The lift mast of a 2 t reach truck tilts on two pivots, and on each side one of these parts joins the pivot and a tilt cylinder to the mast's outer rail. From the pivot axis, x forward and z up, the rail is a channel of 175 x 66 with 20 mm walls, from x = -50 to 125; the part lies on its web's outer face. The cylinder's pin is at (110, -415). Both points have welded bosses with 60 mm spigots. A tie plate between the two sides meets the part at x = -170 to -150, z = -85 to 35. The cylinder pushes with up to 40 kN, nearly level. A fixed upright starts 51 outside the web, and the pivot boss needs 30 of that. A switch at (-45, -300) must see the part's rear edge when the mast stands upright. 300 a year.

Once the pivot boss has its 30 mm, 21 remain beside the rail, so I use 20 mm plate of S355. Both bosses sit in 60 mm holes in this plate, and the rail's web stays whole behind them.

The outline follows the forces. An arm runs back to x = -170 to meet the tie. A band about 165 wide goes down the rail, and a foot reaches 40 beyond the rail's front edge, because the cylinder's hole overhangs that edge by 15. This keeps 25 mm of plate in front of the hole.

Near the pivot the cylinder's moment is 40 kN x 0.415 m = 16.6 kN m. Plate and rail together carry it at about 56 MPa. Large radii lead the load into the welds without notches.

At z = -300 the sloping rear edge lies at x = -48, across the switch's face, so a small tilt changes what it sees. The piece is cut from plate and needs no bending.

The model, in CadQuery:

```python
"""Mast cheek.

Sketched in the truck's coordinates: x runs forward, y is the height, and the pivot axis is at (760, 915). The thickness runs along z.
"""

import cadquery as cq

PIVOT = (760, 915)
TILT_EYE = (870, 500)
TILT_SPIGOT = 60
BOSS_SPIGOT = 60
CHEEK_T = 20
CHEEK_OUTLINE = [(590, 830), (590, 950), (690, 950, 20), (705, 1092, 50), (800, 1092, 50), (868, 950, 40), (868, 610, 40), (925, 550, 30), (925, 440, 30), (730, 440, 30), (690, 830, 40)]


def plate(corners, thickness):
    """A plate through (x, y) corners; a third number rounds that corner."""
    body = cq.Workplane("XY").polyline([c[:2] for c in corners]).close().extrude(thickness)
    for x, y, radius in (c for c in corners if len(c) == 3):
        corner = cq.selectors.NearestToPointSelector((x, y, thickness / 2))
        body = body.edges(corner).fillet(radius)
    return body


cheek = (
    plate(CHEEK_OUTLINE, CHEEK_T)
    .faces(">Z")
    .workplane(origin=(0, 0, 0))
    .pushPoints([PIVOT])
    .hole(BOSS_SPIGOT)
    .pushPoints([TILT_EYE])
    .hole(TILT_SPIGOT)
)

result = cheek
```
